Two large weldments, a forklift's mast and its chassis, are bolted together side by side. Their widths vary, so a packing piece is fitted at each side once the mast stands in place. Origin: the mast rail's rear edge at chassis floor level; y forward, z up, in mm.

- The gap is 2 nominal and may be anything from 0.5 to 4.
- The mast's face covers y = 8 to 113, z = 160 to 555, and reaches lower too. The chassis face covers y = −10 to 115, z = 105 to 565.
- Six M16 screws cross the gap at y = 34.5 and 86.5, z = 150, 360 and 520. They go in after the packing, which is slid in from the front.
- The screws clamp the packing hard. They pass the chassis in clearance holes, so the mast's tilting moment crosses the packing as friction: 7.2 kN m a side from the 1000 kg on the forks, and somewhat more with cab and picker.
- Bare steel faces, indoor air. 800 fitted a year.

What varies is only the thickness, so one outline is laser-cut from DC01 sheet of 0.5 to 4 mm and the fitter picks the sheet that fills the gap. The nominal piece is 2 mm.

It measures 96 × 455 mm and spreads the clamping over nearly the whole joint. Front and rear edges stay about 5 mm inside the mast's face, so nothing sticks out there. The top runs to z = 575, 10 mm above the chassis face. The corners have an 8 mm radius and slide in without catching.

The six holes are 20 mm for 16 mm screws. The packing can sit 2 mm off in any direction and still let every screw through. Both clamped faces are bare, so the shim is zinc-plated, 8 µm, which hardly alters its thickness. At 110 kN a screw (M16, class 10.9) and a friction of 0.15, the six screws, whose distances from their common centre add up to 0.81 m, hold 13 kN m a side against the 7.2 from the load on the forks. The rest is for cab, picker and jolts, so shim and faces go together dry, free of oil and paint.

CAD program (FreeCAD, mm):

```python
"""Mast shim. The brief's origin lies at y = 694.5, z = 40 here; x = 0 is the middle of the thickness."""

import FreeCAD as App
import Part
from FreeCAD import Vector

CHEEK_TOP = 620
RAIL_Y = 755
SEAT_X = 372
PAD_X = 370


def grid(us, vs):
    return [(u, v) for u in us for v in vs]


def both(size, centre=0):
    return (centre - size, centre + size)


def oblong(xs, ys, zs, radius):
    """A plate between two levels on each axis, with its corners rounded about X."""
    plate = Part.makeBox(xs[1] - xs[0], ys[1] - ys[0], zs[1] - zs[0], Vector(xs[0], ys[0], zs[0]))
    corners = [e for e in plate.Edges if e.BoundBox.YLength < 0.01 and e.BoundBox.ZLength < 0.01]
    return plate.makeFillet(radius, corners)


def holes(d, span, points):
    """Cylinders along X, between two levels, to cut at points (y, z)."""
    return [Part.makeCylinder(d / 2, span[1] - span[0], Vector(span[0], y, z), Vector(1, 0, 0)) for y, z in points]


MAST_BOLTS = grid(both(26, RAIL_Y), (190, 400, 560))


def make_mast_shim():  # cut from 0.5 to 4 thick, and picked to fill the gap between the two weldments
    t = both((SEAT_X - PAD_X) / 2)
    part = oblong(t, both(48, RAIL_Y), (160, CHEEK_TOP - 5), 8)
    return part.cut(holes(20, t, MAST_BOLTS))


result = make_mast_shim()
Part.show(result)
```
